- Job: keep a long recoil spring from buckling, and stop the recoil after 30 mm.
- Datum: the face of the plate that the spring's front end pushes on. This part is welded to that face, on the spring's axis.
- Spring: 54 mm inside, 72 mm mean diameter, 459 mm long when free, 390 mm when fitted.
- At its other end the spring sits on a piston, whose round pilot is 52 mm across, stands 10 mm into the spring and has a 20 mm threaded hole.
- An M20 rod runs along the axis through the whole spring.
- Load: 20 kN along the axis when the recoil runs out.
- Greasy, with some mud. 120 a year.

The spring's free length is 6.4 times its mean diameter, slender enough to bow sideways if one end tilts, so it needs a guide. The tie rod already fills its middle, so the guide has to be hollow: a piece of S355 tube, sawn square at both ends.

- **Outside:** 50 mm, which leaves 2 mm all round inside the spring.
- **Wall:** 4 mm, for a 42 mm bore with 11 mm round the rod. The tube's end lands on solid metal, outside the pilot's 20 mm hole.
- **Length:** this sets the recoil. The pilot's face stands 390 − 10 = 380 mm from the datum, so a 350 mm tube touches it after 30 mm.
- **Strength:** the ring has 578 mm² of steel, so 20 kN presses it with 35 MPa.
- **Weld:** a fillet on a 4 mm wall has legs of about 4 mm, so it would reach 2 mm into the spring's end coil and hold it off the plate. The outside edge of the welded end therefore has a 3 mm x 45° chamfer; the weld fills that and is dressed flush with the tube. The inner 1 mm of the wall stays square and stands on the plate.

No separate stop is needed. The sizes to watch are the saw's length setting and the weld, which must not stand out past the tube's 50 mm.

CAD program (CadQuery, mm):

```python
"""Spring guide."""

import cadquery as cq

RECOIL = 30
SPRING_L = 390
ADJUSTER_PILOT = 10
SPRING_GUIDE = (50, 4, SPRING_L - ADJUSTER_PILOT - RECOIL)  # across, wall, long
WELD_CHAMFER = 3  # takes the weld flush, clear of the spring's end coil


def make_spring_guide():
    d, wall, length = SPRING_GUIDE
    return (
        cq.Workplane("XY")
        .circle(d / 2)
        .extrude(length)
        .faces("<Z")
        .chamfer(WELD_CHAMFER)  # outside edge of the welded end
        .cut(cq.Workplane("XY").circle(d / 2 - wall).extrude(length))
    )


result = make_spring_guide()
```
